A toy car hops along on two driven wheels that look like gears. Both are the same part, mounted half a turn apart.
- Shaft: 5.4 mm round with two flats 3.7 mm apart, turning at up to 125 rpm.
- Measured inward from the shaft's end: a spacer disc, 12 mm across, fills 3 to 5 mm on the same flats and is fixed to the wheel. A cap 16 mm across lies on the shaft's end.
- The shaft must rise and fall by at least 6 mm, and the car stay below 0.6 m/s.
- The body reaches 17.5 mm below the shaft and needs 10 mm of air under it.
- A battery box begins 49 mm behind the shaft.
- A held wheel takes the full 0.078 N m, shared with the spacer.
- Hard indoor floors; 4,000 wheels a year; pushed on by hand.

An off-centre bore makes the hop without another moving part. The wheel is 62 mm across and its bore sits 7.5 mm from the centre, toward a tooth. With its partner half a turn away, the shaft moves between about 31 and 38.5 mm. That leaves some 13 mm under the body at the nose, and the 38.5 mm sweep stays clear of the battery box. A turn covers 225 mm, or 0.47 m/s.

I laser-cut it from 3 mm MDF, which fills the space up to the shaft's end and has no grain to weaken a tooth. The 14 teeth are the tread: 8.8 mm deep, 3.7 mm wide at the tip, with 1.2 mm root radii.

The bore is 0.05 mm tight on the flats and 0.1 mm loose on the round, so a hand can seat it. With the spacer the seat is 5 mm long and sees 6 MPa. Seven 4.4 mm holes sit behind alternate teeth, 3.6 mm from the nearest root.

CAD program (FreeCAD, mm):

```python
"""Front wheel. Built about its centre; the drive hole lies toward one tooth."""

import FreeCAD as App
import Part
from FreeCAD import Vector
import math

SHEET = 3
LIGHT_GRIP = 0.05  # interference across the flats of the motor's shaft
BORE_PLAY = 0.1  # on the round of the motor's shaft
SHAFT_D = 5.4
SHAFT_FLATS = 3.7
WHEEL_D, TEETH, TIP_W = 62, 14, 3.7
VEE_D, ROOT_R = 41.6, 1.2  # where neighbouring flanks meet, and the radius that fills that corner
HOLES, HOLE_D, HOLE_CIRCLE_D = 7, 4.4, 36.2
THROW = 7.5  # from the drive hole to the wheel's centre; the two wheels stand half a turn apart


def turned(p, angle):
    """A point turned about the wheel's axis."""
    return App.Rotation(Vector(0, 0, 1), angle).multVec(p)


def flatted_round(d, flats):
    """A circle with two flats, which face along x."""
    slab = Part.makeBox(flats, 2 * d, SHEET, Vector(-flats / 2, -d, 0))
    return Part.makeCylinder(d / 2, SHEET).common(slab)


tooth = [Vector(TIP_W / 2, WHEEL_D / 2, 0), Vector(-TIP_W / 2, WHEEL_D / 2, 0), turned(Vector(0, VEE_D / 2, 0), 180 / TEETH)]
points = [turned(p, k * 360 / TEETH) for k in range(TEETH) for p in tooth]
outline = Part.Face(Part.makePolygon(points + points[:1]))
wheel = outline.extrude(Vector(0, 0, SHEET))

roots = [
    e for e in wheel.Edges
    if abs(e.CenterOfMass.z - SHEET / 2) < 0.01
    and math.hypot(e.CenterOfMass.x, e.CenterOfMass.y) < VEE_D / 2 + 0.1
]
wheel = wheel.makeFillet(ROOT_R, roots)

for k in range(HOLES):
    centre = turned(Vector(HOLE_CIRCLE_D / 2, 0, 0), -90 + k * 360 / HOLES)
    wheel = wheel.cut(Part.makeCylinder(HOLE_D / 2, SHEET, centre))

# grips the TT shaft by its flats only, so that a hand pushes it on
bore = flatted_round(SHAFT_D + BORE_PLAY, SHAFT_FLATS - LIGHT_GRIP)
wheel = wheel.cut(bore.translated(Vector(0, THROW, 0)))

result = wheel
Part.show(result)
```
